- Foot of a six-axis desktop arm; also houses its supply socket. Datum: centre of the bench face, z up.
- Bench: M8 studs on a 110 mm square; 5 mm pins at (64, 38) and (−64, −38). Stay within a 160 mm square.
- First joint: Ø102 seat at z = 73.5. Its flange has a Ø74 spigot 2.5 mm long, twelve M3 screws on Ø84 (first at 15°) reaching 7 mm in, and a 3 mm dowel at (42, 0).
- Supply socket: M25 thread, 3 mm panel, pushed in from inside; inner flange Ø30, outer nut 29 mm across flats. Outer seat centred at (−55, 0, 34), facing −x and 10° up.
- Underside: Ø135 × 2 mm cover, eight M3 screws on Ø128 (first at 22.5°), O-ring 118 × 2. Nothing below z = 0.
- Peak tipping moment 107 N m. Indoors, splashes.
- 300 a year; tooling up to €5,000.

The tipping moment is small for a body this wide: two studs share 107 / 0.11 = 970 N. Shape and tooling cost decide, so it is a sand casting in A356, with one core and 1.5° draft, aged to T6 for its threads.

- The foot is 142 mm square with cut corners. Each stud stands in a Ø20 recess, seated at z = 11, with an Ø11 hole that leaves play while the pins locate.
- Two cones lead up to the round collar. Its wall is a little over 4 mm, which keeps bending under 5 MPa.
- The top wall is 8 mm thick, so the joint's screws get their full 7 mm of thread.
- The core has a flat behind the socket. Milling both sides there leaves an even 3 mm panel, with Ø35 outside for the nut.
- The cover's recess is 4 mm deep, which hides sheet and screw heads. The groove is 1.6 mm deep and squeezes the cord 0.4 mm.

CAD program (CadQuery, mm):

```python
"""Base."""

import math
import cadquery as cq

SHOULDER_HEIGHT = 140
SEAM = 3
STOCK = 1.5  # left on cast faces that are machined
CAST_R = 2
LEAD = 0.5  # lead-in of pilots and seats
PITCH = {3: 0.5}
DOWEL, DOWEL_TIGHT, DOWEL_DEPTH = 3, 0.02, 5  # pressed so deep into a hole that is so much under size
DOWEL_HOLE = DOWEL - DOWEL_TIGHT
DOWEL_ROOM = DOWEL_DEPTH + 0.5
PILOT_DEPTH = 4
NECK_THREAD = 9.5  # depth of the M3 threads for a joint's flange; here they run right through the top wall

OD, CROSS, NECK_T, PILOT = 102, 65, 8, 74
OUTER_PCD, OUTER_N = 84, 12
FOOT, FOOT_FLAT, FOOT_H = 142, 100, 10  # across, straight part of a side, skirt
FOOT_CONE, WAIST, WAIST_Z, COLLAR_Z = 174, 116, 32, 57
SIDE_SLOPE = 27
DRAFT = 1.5
BOLT_SQUARE, BOLT_HOLE, BOLT_RECESS, BOLT_SEAT = 110, 11, 20, 11
BASE_H = SHOULDER_HEIGHT - CROSS - SEAM / 2
BASE_ROOM = 114
BASE_PINS, BASE_PIN, BASE_PIN_DEPTH = ((64, 38), (-64, -38)), 5, 6
COVER_D = 135
COVER_RECESS = 4
COVER_PCD = 128
COVER_SCREWS = 8
COVER_ORING, COVER_CORD, COVER_GROOVE_W, COVER_GROOVE_DEPTH = 118, 2, 2.5, 1.6
INLET_X = 55
INLET_Z = 34
INLET_TILT = 10
INLET_SEAT = 35
INLET_HOLE = 25.2
INLET_PANEL = 3
INLET_BACK = 31
INLET = cq.Plane(cq.Location((-INLET_X, 0, INLET_Z), (0, 1, 0), INLET_TILT - 90))


def turned(*points):
    """Solid of revolution about Z from (r, z) or (r, z, radius), the radius rounding that corner."""
    outline = [p[:2] for p in points]
    sketch = cq.Sketch().polygon(outline + outline[:1])
    for r, z, radius in (p for p in points if len(p) == 3):
        sketch = sketch.reset().vertices(cq.selectors.NearestToPointSelector((r, z, 0))).fillet(radius)
    return cq.Workplane("XZ").placeSketch(sketch.reset()).revolve(360, (0, 0), (0, 1))


def tap_holes(places, d, depth):
    """Tapped holes, drilled four pitches deeper than their thread."""
    thread = places.circle(d / 2).extrude(-depth)
    drill = places.circle((d - PITCH[d]) / 2).extrude(-depth - 4 * PITCH[d])
    return thread.union(drill)


def base_skin():
    """Square foot with cut corners and sloping sides, two cones and a round collar."""
    lean, top, half = math.tan(math.radians(DRAFT)), OD / 2, FOOT / 2
    slope, rise = math.tan(math.radians(SIDE_SLOPE)), WAIST_Z - 1 - FOOT_H
    skin = turned((0, 0), (FOOT_CONE / 2, 0), (FOOT_CONE / 2, FOOT_H), (WAIST / 2, WAIST_Z, 3),
                  (top + lean * (BASE_H - COLLAR_Z), COLLAR_Z, 8), (top, BASE_H), (0, BASE_H))
    corner = (FOOT + FOOT_FLAT) / 2 / math.sqrt(2)
    side = (
        cq.Workplane("XZ")
        .polyline([(half, 0), (half - lean * FOOT_H, FOOT_H), (half - lean * FOOT_H - slope * rise, FOOT_H + rise),
                   (FOOT, FOOT_H + rise), (FOOT, 0)])
        .close()
        .extrude(FOOT, both=True)
    )
    cut = (
        cq.Workplane("XZ")
        .polyline([(corner, 0), (corner - lean * WAIST_Z, WAIST_Z), (FOOT, WAIST_Z), (FOOT, 0)])
        .close()
        .extrude(FOOT, both=True)
    )
    for turn in range(0, 360, 90):
        skin = skin.cut(side.rotate((0, 0, 0), (0, 0, 1), turn))
        skin = skin.cut(cut.rotate((0, 0, 0), (0, 0, 1), turn + 45))
    return skin


def base_core(past=1):
    """The room under the collar, with a flat behind the inlet."""
    lean, top, roof, hole = math.tan(math.radians(DRAFT)), OD / 2, BASE_H - NECK_T, PILOT / 2 - STOCK
    core = turned((0, -past), (BASE_ROOM / 2 + lean * past, -past), (BASE_ROOM / 2 - lean * 20, 20), (WAIST / 2 - 4.5, WAIST_Z),
                  (top - 4, COLLAR_Z), (top - 4.5, roof, CAST_R), (hole, roof), (hole - lean * (NECK_T + past), BASE_H + past),
                  (0, BASE_H + past))
    behind = cq.Workplane(INLET).workplane(offset=-INLET_PANEL - STOCK).rect(300, 300).extrude(100)
    return core.cut(behind)


base = base_skin().cut(base_core())

# Where an output flange is screwed on: a pilot, a ring of M3 threads and a dowel hole
top_face = cq.Workplane("XY", origin=(0, 0, BASE_H))
base = (
    base
    .cut(turned((0, BASE_H), (PILOT / 2 + LEAD, BASE_H), (PILOT / 2, BASE_H - LEAD),
                (PILOT / 2, BASE_H - PILOT_DEPTH), (0, BASE_H - PILOT_DEPTH)))
    .cut(tap_holes(top_face.polarArray(OUTER_PCD / 2, 180 / OUTER_N, 360, OUTER_N), 3, NECK_THREAD))
    .cut(top_face.center(OUTER_PCD / 2, 0).circle(DOWEL_HOLE / 2).extrude(-DOWEL_ROOM))
)

# Foot bolts
bolts = cq.Workplane("XY", origin=(0, 0, BOLT_SEAT)).rarray(BOLT_SQUARE, BOLT_SQUARE, 2, 2)
base = (
    base
    .cut(bolts.circle(BOLT_RECESS / 2).extrude(WAIST_Z))
    .cut(bolts.circle(BOLT_HOLE / 2).extrude(-BOLT_SEAT))
)

# Inlet
base = (
    base
    .cut(cq.Workplane(INLET).circle(INLET_SEAT / 2).extrude(25))
    .cut(cq.Workplane(INLET).circle(INLET_HOLE / 2).extrude(-INLET_PANEL))
    .cut(cq.Workplane(INLET).workplane(offset=-INLET_PANEL).circle(INLET_BACK / 2).extrude(-6))
)

# Bottom cover with its O-ring groove and screws, and the pins
middle = COVER_ORING + COVER_CORD
cover_places = cq.Workplane("YX", origin=(0, 0, COVER_RECESS)).polarArray(COVER_PCD / 2, 180 / COVER_SCREWS, 360, COVER_SCREWS)
base = (
    base
    .cut(cq.Workplane("XY").circle(COVER_D / 2 + 0.5).extrude(COVER_RECESS))
    .cut(cq.Workplane("XY", origin=(0, 0, COVER_RECESS))
         .circle((middle + COVER_GROOVE_W) / 2).circle((middle - COVER_GROOVE_W) / 2).extrude(COVER_GROOVE_DEPTH))
    .cut(tap_holes(cover_places, 3, 7))
    .cut(cq.Workplane("XY").pushPoints(BASE_PINS).circle(BASE_PIN / 2).extrude(BASE_PIN_DEPTH))
)

result = base
```
